Each stacked 47 kg battery module needs an open case body, x ±295, y −181 to 195, z 0 to 133, carrying 485 kg in a dry room; 22,000 a year, IP20. From below come 9 mm posts at (277,−152), (−277,±152) and (263,152), on which a reversed unit must not seat, a 28×88 mm connector at (238,−48) whose 12 mm screw heads float 1.5 mm at y −48±56, and M4-threaded tongues at x ±293.5, y ±170, z 7. Inside it takes a plug screwed at (211,24) and (238,−120), 132×88 mm handle pockets centred at z 75, cable ties, and a lid at z 131.5 with 16×1.5 mm tabs at (±90,−173) and (±90,187); its front takes a circuit board on posts at (78,101) and (252,101), an M5 earth screw at (240,116), and round (0,66.5) an 80 mm fan moving 20 m³/h, M4 screws at (±184,±41) and 6 mm pegs at (±265,0).

The case is its own rack, so its walls must carry 485 × 9.81 = 4.8 kN. I fold it from 1.5 mm steel DC01, weld the four corner seams, and powder coat it only when the handle pockets and the cell block's rails are welded in, because the coat would stop the spot welds. The threads and the earth screw's seat are masked and stay bare, because the coat insulates. Punching also forms the threads, tie bridges and card guides, which saves loose parts.

Rims 12 mm wide stiffen the front and rear walls; their slots take the lid's tabs with 0.5 mm of play.

At the front a 10 mm hole and a 13 × 10 mm slot locate the tray on the posts. The rear holes are 13 mm and leave 2 mm all round. On a reversed tray two holes miss their posts by 14 mm, and it lands on steel.

The floor window is 128 mm long, because the screw heads reach 56 + 6 + 1.5 = 63.5 mm from its middle. Eighteen rear slots of 5 × 80 mm give the air 7,100 mm², so it leaves at 0.8 m/s.

The model, in build123d:

```python
"""Tray."""

import math
from build123d import *

SIDES = (1, -1)
CORNERS = [(sx, sy) for sx in SIDES for sy in SIDES]
WIDTH = 590
DEPTH = 390
PITCH = 133
X_OUT, Y_OUT = WIDTH / 2, DEPTH / 2
T, FRAME_T, RAIL_T, RELIEF, SEAM = 1.5, 2, 3, 2, 0.3
COLLAR_HS = {T: {4: 1.5, 5: 1.5, 6: 1.8}, FRAME_T: {4: 1.7, 5: 2}, RAIL_T: {6: 2.6}}  # by sheet and thread, as high as the hole's metal gives
FASCIA_D = 14
X_IN, Y_FRONT, RIM = X_OUT - T, FASCIA_D - Y_OUT, PITCH - T
SIDE_FOLD, END_FOLD, WALL_FOOT, JOINT_GAP = 156, 286, 5, 0.5
RIM_FOLD = 245
RIM_W = 12
LID_TAB_X = 90
LID_TAB_IN = 8
LID_TAB_W = 16
LID_TAB_PLAY = 0.5
LID_TABS = [(sx * LID_TAB_X, y) for sx in SIDES for y in (Y_OUT - LID_TAB_IN, Y_FRONT + LID_TAB_IN)]
VENT_W, VENT_H, VENT_PITCH, VENTS = 5, 80, 12, 18  # rear air outlet
BRIDGE_L, BRIDGE_W, BRIDGE_H = 24, 5, 4  # for cable ties
BRIDGES = [(204, -35), (204, -100), (270, -112)]
GUIDE_L, GUIDE_GAP, GUIDE_H = 40, 2.4, 2.5  # card guides for the monitor board's lower edge
BOND_D = 5
TRAY_BOND = (240, 116)
JOINT_Y, JOINT_Z, JOINT_SLOT = 170, 7, (5.5, 6)
POST_X = 277
POST_Y = 152
POST_HOLE = 10
POST_ROOM = 13
KEY_SHIFT = 14
PLATE_SCREW_X, PLATE_SCREW_Z = 184, 41
PLATE_SCREWS = [(sx * PLATE_SCREW_X, sz * PLATE_SCREW_Z) for sx, sz in CORNERS]
PEG_X = 265
PEG_D = 6
POCKET = dict(half=65, z0=32, z1=118, depth=22, r=6)
TERMINAL_Y = 55
BLOCK_Y = 12
ROW_Y = 85
INNER_Y = ROW_Y - TERMINAL_Y
CONN_X, CONTACT_Y, SERIES_Y = 238, 30, BLOCK_Y - INNER_Y
CONN_Y = SERIES_Y - CONTACT_Y
SHROUD_W = 28
SOCKET_HALF = 64
PLUG_EAR_X = -27
PLUG_EAR_Y = 72
FAN = 80
FAN_WINDOW = FAN + 8
BOARD_T = 1.6
STANDOFF_L = 12
BOARD_Y = Y_FRONT + STANDOFF_L
MONITOR_H = 100
MONITOR_X = 165
MONITOR_FOOT = 7
MONITOR_Z = T + JOINT_GAP + MONITOR_FOOT + MONITOR_H / 2
MONITOR_HOLES = [(s * 87, 42) for s in SIDES]
SNAP_POST_D = 5.4
GUIDE_XS = [MONITOR_X + s * 65 for s in SIDES]


def rect(u0, u1, v0, v1, r=0):
    """A rectangle between its edges, with corners of radius r."""
    return oblong(abs(u1 - u0), abs(v1 - v0), r, (u0 + u1) / 2, (v0 + v1) / 2)


def oblong(w, h, r=0, u=0, v=0):
    """A rectangle about its middle, with corners of radius r."""
    with BuildSketch(mode=Mode.PRIVATE) as sketch:
        with Locations((u, v)):
            if 2 * r >= min(w, h):
                SlotOverall(max(w, h), min(w, h), rotation=0 if w > h else 90)
            elif r:
                RectangleRounded(w, h, r)
            else:
                Rectangle(w, h)
    return sketch.face()


def disc(d, u=0, v=0):
    with BuildSketch(mode=Mode.PRIVATE) as sketch:
        with Locations((u, v)):
            Circle(d / 2)
    return sketch.face()


def outline(*points):
    with BuildSketch(mode=Mode.PRIVATE) as sketch:
        Polygon(*points, align=None)
    return sketch.face()


def strip(points, t, r=None):
    """The section of sheet t thick along a centre line, bent with inner radius r."""
    mean = (t if r is None else r) + t / 2
    points = [Vector(p) for p in points]
    ways = [(b - a).normalized() for a, b in zip(points, points[1:])]
    lefts = [Vector(-w.Y, w.X) for w in ways]
    edges, ends = [], []
    for side in (t / 2, -t / 2):
        first = last = points[0] + lefts[0] * side
        for k, corner in enumerate(points[1:-1]):
            turn = math.atan2(ways[k].cross(ways[k + 1]).Z, ways[k].dot(ways[k + 1]))
            radius = math.copysign(mean, turn)
            centre = corner - ways[k] * mean * math.tan(abs(turn) / 2) + lefts[k] * radius
            arc = [centre + n * (side - radius) for n in (lefts[k], (lefts[k] + lefts[k + 1]).normalized(), lefts[k + 1])]
            edges += [Edge.make_line(last, arc[0]), Edge.make_three_point_arc(*arc)]
            last = arc[2]
        ends.append((first, points[-1] + lefts[-1] * side))
        edges.append(Edge.make_line(last, ends[-1][1]))
    return Face(Wire(edges + [Edge.make_line(a, b) for a, b in zip(*ends)]))


def across(axis, at):
    """The sketch plane square to an axis: (y, z) across X, (x, z) across Y, (x, y) across Z."""
    return {"X": Plane.YZ.offset(at), "Y": Plane.XZ.offset(-at), "Z": Plane.XY.offset(at)}[axis]


def pad(axis, a, b, *sketches, mode=Mode.ADD):
    """Extrudes sketches along an axis from a to b."""
    plane = across(axis, min(a, b))
    extrude([plane * s for s in sketches], abs(b - a), dir=getattr(Axis, axis).direction, mode=mode)


def cut(axis, a, b, *sketches):
    pad(axis, a, b, *sketches, mode=Mode.SUBTRACT)


def holes(axis, a, b, d, places):
    cut(axis, a, b, *[disc(d, *p) for p in places])


def collars(axis, a, b, d, places):
    """Tapped holes in sheet that lies from a to b, their collars drawn out beyond b."""
    end = b + math.copysign(COLLAR_HS[abs(b - a)][d], b - a)
    pad(axis, b, end, *[disc(d + abs(b - a), *p) for p in places])
    holes(axis, a, end, d, places)


def about(centre, places):
    return [(centre[0] + u, centre[1] + v) for u, v in places]


POSTS = [(sx * POST_X - KEY_SHIFT * (sx == sy == 1), sy * POST_Y) for sx, sy in CORNERS]
POST_HOLES = [(POST_ROOM, POST_ROOM), (POST_HOLE, POST_HOLE), (POST_ROOM, POST_ROOM), (POST_ROOM, POST_HOLE)]  # a hole and a slot locate; the rear posts have room
CONN, FACE_MID = (CONN_X, CONN_Y), (0, PITCH / 2)
PLUG_EARS = [(PLUG_EAR_X, PLUG_EAR_Y), (0, -PLUG_EAR_Y)]
MONITOR_POSTS = about((MONITOR_X, MONITOR_Z), MONITOR_HOLES)


def folded_case(opening, bond):
    """Floor, four walls and two rim flanges, with the holes and threads for most of its neighbours.
    The four corner seams are welded over their whole height from outside, and dressed flush. They are drawn with their root gap, without the bead"""
    h = T / 2
    pad("Y", -SIDE_FOLD, SIDE_FOLD, strip([(h - X_OUT, PITCH), (h - X_OUT, h), (X_OUT - h, h), (X_OUT - h, PITCH)], T))
    pad("X", -END_FOLD, END_FOLD, strip([(Y_FRONT + h, WALL_FOOT), (Y_FRONT + h, h), (Y_OUT - h, h), (Y_OUT - h, WALL_FOOT)], T))
    for s in SIDES:
        pad("X", s * X_IN, s * X_OUT, rect(Y_FRONT, Y_OUT, WALL_FOOT, PITCH),
            rect(Y_FRONT, -SIDE_FOLD - RELIEF, JOINT_GAP, WALL_FOOT), rect(SIDE_FOLD + RELIEF, Y_OUT, JOINT_GAP, WALL_FOOT))
        cut("X", s * X_IN, s * X_OUT, rect(-opening["half"], opening["half"], opening["z0"], opening["z1"], opening["r"]),
            *[oblong(*JOINT_SLOT, JOINT_SLOT[0], sy * JOINT_Y, JOINT_Z) for sy in SIDES])
    for y, s in ((Y_FRONT, 1), (Y_OUT, -1)):
        top = RIM - WALL_FOOT
        pad("Y", y, y + s * T, rect(SEAM - X_IN, X_IN - SEAM, WALL_FOOT, top),
            *[rect(sx * (RIM_FOLD + RELIEF), sx * (X_IN - SEAM), top, RIM) for sx in SIDES])
        pad("X", -RIM_FOLD, RIM_FOLD, strip([(y + s * h, top), (y + s * h, RIM - h), (y + s * RIM_W, RIM - h)], T))
    # Floor: holes for the posts and the connector of the unit below
    cut("Z", 0, T, *[oblong(w, h, h, *p) if w > h else disc(w, *p) for p, (w, h) in zip(POSTS, POST_HOLES)])
    cut("Z", 0, T, oblong(SHROUD_W + 6, 2 * SOCKET_HALF, 6, *CONN))
    collars("Z", 0, T, 4, about(CONN, PLUG_EARS))
    # Front wall: a window for the fan, the earth screw's thread, threads and peg holes for the fascia
    cut("Y", Y_FRONT, Y_FRONT + T, oblong(FAN_WINDOW, FAN_WINDOW, 6, *FACE_MID))
    collars("Y", Y_FRONT + T, Y_FRONT, BOND_D, [bond])
    collars("Y", Y_FRONT, Y_FRONT + T, 4, about(FACE_MID, PLATE_SCREWS))
    cut("Y", Y_FRONT, Y_FRONT + T, *[oblong(PEG_D + 3, PEG_D + 0.5, PEG_D, s * PEG_X, PITCH / 2) for s in SIDES])


with BuildPart() as tray:
    folded_case(POCKET, TRAY_BOND)
    cut("Y", Y_OUT - T, Y_OUT, *[oblong(VENT_W, VENT_H, VENT_W, (k - (VENTS - 1) / 2) * VENT_PITCH, PITCH / 2) for k in range(VENTS)])
    holes("Y", Y_FRONT, Y_FRONT + T, SNAP_POST_D, MONITOR_POSTS)
    cut("Z", RIM - T, RIM, *[oblong(LID_TAB_W + 2 * LID_TAB_PLAY, T + 2 * LID_TAB_PLAY, 0, *p) for p in LID_TABS])
    for s in SIDES:
        y = BOARD_Y + (BOARD_T + s * GUIDE_GAP) / 2
        cut("Z", 0, T, *[rect(x - GUIDE_L / 2, x + GUIDE_L / 2, y + s * T, y + s * (T + GUIDE_H)) for x in GUIDE_XS])
        pad("Z", T, T + GUIDE_H, *[rect(x - GUIDE_L / 2, x + GUIDE_L / 2, y, y + s * T) for x in GUIDE_XS])
    for x, y in BRIDGES:
        foot, top = BRIDGE_L / 2, BRIDGE_L / 2 - BRIDGE_H
        for z, mode in ((T, Mode.ADD), (0, Mode.SUBTRACT)):
            pad("X", x - BRIDGE_W / 2, x + BRIDGE_W / 2, outline((y - foot, z), (y + foot, z), (y + top, z + BRIDGE_H), (y - top, z + BRIDGE_H)), mode=mode)

result = tray.part
```
